A radar amplifier in a satellite runs for one minute per orbit, and its heat must go somewhere at once. This part takes it up and passes it to a painted side panel afterwards.

1. Heat: up to 1.7 kW for 60 s. The part may warm by 30 K.
2. Amplifier: flange 300 by 220 mm, 7.5 kg, six M5 screws at u ±142, v −90, 0 and 90 from the common centre.
3. Panel on the other side: six M4 screws at u ±80, v −80, 0 and 80.
4. Below, it stands on a deck 127.5 mm under the common centre. M5 screws come from underneath at u −140, 0 and 140, 10 mm from the panel, and reach 10 mm in.
5. Room: 440 wide, 262 high, 30 mm deep.
6. Launch at 10 g; vacuum, so heat crosses joints by contact only. Two a year.

One minute at 1.7 kW is 102 kJ. The panel cannot radiate that as it comes, so the part has to be a store. Aluminium holds about 0.9 kJ/kg K and also spreads heat well.

A solid block of 340 by 255 by 20 mm weighs 4.7 kg and warms by 102 / 4.2 = 24 K. At 10 mm thick it would warm by 48 K and fail.

Both large faces are milled flat, since in vacuum only true contact carries heat. On the amplifier's side that is not enough. Its screws press only along two edges, 284 mm apart, and such a bare joint passes about 300 W/m² K. 1.7 kW over 300 by 220 mm is 26 kW/m², which would need some 86 K across the joint. So the whole flange is bedded in 0.1 mm of low-outgassing thermal grease before it is screwed down: at 1 W/m K that takes 2.6 K. The plate reaches 20 mm past the amplifier at each side. The M5 and M4 threads go right through, and three M5 threads, 12 mm deep, in the lower edge take the deck's screws. There are no pockets: they would save mass that is wanted here.

The part in build123d (millimetres):

```python
"""Heat plate."""

from functools import cache
from build123d import *

PITCH = {2.5: 0.45, 3: 0.5, 4: 0.7, 5: 0.8, 6: 1.0, 8: 1.25}
RUN_OUT = 3  # pitches drilled past a blind thread
HEAT_W, HEAT_H, HEAT_T, HEAT_FEET, HEAT_FOOT_DEPTH = 340, 255, 20, (-140, 0, 140), 12
HEAT_HOLES = [(u, v) for u in (-80, 80) for v in (-80, 0, 80)]  # to the radiator
AMPLIFIER_HOLES = [(u, v) for u in (-142, 142) for v in (-90, 0, 90)]  # its whole flange is bedded in 0.1 of thermal grease


def tapped(d, depth):
    """A blind tapped hole at each current location, with the tap drill's run-out below it."""
    Hole(d / 2, depth, mode=Mode.SUBTRACT)
    Hole((d - PITCH[d]) / 2, depth + RUN_OUT * PITCH[d], mode=Mode.SUBTRACT)


ON_FLOOR = (Align.CENTER, Align.CENTER, Align.MIN)
HEAT_FOOT_THREADS = [Pos(u, -HEAT_H / 2, HEAT_T / 2) * Rot(90, 0, 0) for u in HEAT_FEET]


@cache
def make_heat_plate():
    """Stores the amplifier's heat during a pass and gives it to the radiator afterwards."""
    with BuildPart() as plate:
        Box(HEAT_W, HEAT_H, HEAT_T, align=ON_FLOOR)
        with Locations(*AMPLIFIER_HOLES):
            Hole(5 / 2)
        with Locations(*HEAT_HOLES):
            Hole(4 / 2)
        with Locations(*HEAT_FOOT_THREADS):
            tapped(5, HEAT_FOOT_DEPTH)
    return plate.part


result = make_heat_plate()
```
